- Job: the running surface between a band saw's wheel and its blade. It must grip the blade, spare its teeth and keep it in the middle.
- Wheel: seat 350 mm in diameter and 20 mm wide, between shoulders 1 mm high.
- Blade: 0.5 mm thick, 3.2 to 19 mm wide, in a loop that needs a running diameter of 356 mm.
- Load: up to 882 N in each strand over half the wheel; driving pull up to 151 N.
- Speed: up to 801 rpm.
- Surroundings: fine sawdust and some resin, at room temperature.
- Quantity: 3,000 a year.

The blade needs a soft, tough surface, so the tyre is moulded in rubbery polyurethane. With an 882 N strand on a 19 mm blade the pressure is 882 / (178 x 19) = 0.26 MPa, which is light for this material.

The outside is crowned: 178 mm radius in the middle and 0.5 mm less at the edges. A running band climbs to the largest diameter, so the crown draws the blade to the centre.

The tyre fills the 20 mm seat, and the shoulders keep it from creeping sideways. It stands 2 mm above them in the middle and 1.5 mm at the edges, so the blade does not touch metal.

The bore is moulded at 349.6 mm. Fitting stretches it 0.4 mm, about 1.3 mm round the circumference. That only seats it snugly, so it is also cemented to carry the drive.

The part in CadQuery (millimetres):

```python
"""Tyre."""

import cadquery as cq

WHEEL_D = 350
TYRE_T = 3
TYRE_W = 20
TYRE_CROWN = 0.5
TYRE_TIGHT = 0.4
TYRE_R = WHEEL_D / 2 + TYRE_T


def make_tyre():
    """Crowned; stretched over the rim and cemented in its groove. On its seat it grows by as much as the tensioned blade does, 1.3 all round."""
    bore, edge, half = (WHEEL_D - TYRE_TIGHT) / 2, TYRE_R - TYRE_CROWN, TYRE_W / 2
    return (
        cq.Workplane("XZ")
        .moveTo(edge, half)
        .lineTo(bore, half)
        .lineTo(bore, -half)
        .lineTo(edge, -half)
        .threePointArc((TYRE_R, 0), (edge, half))
        .close()
        .revolve(360, (0, 0, 0), (0, 1, 0))
    )


result = make_tyre()
```
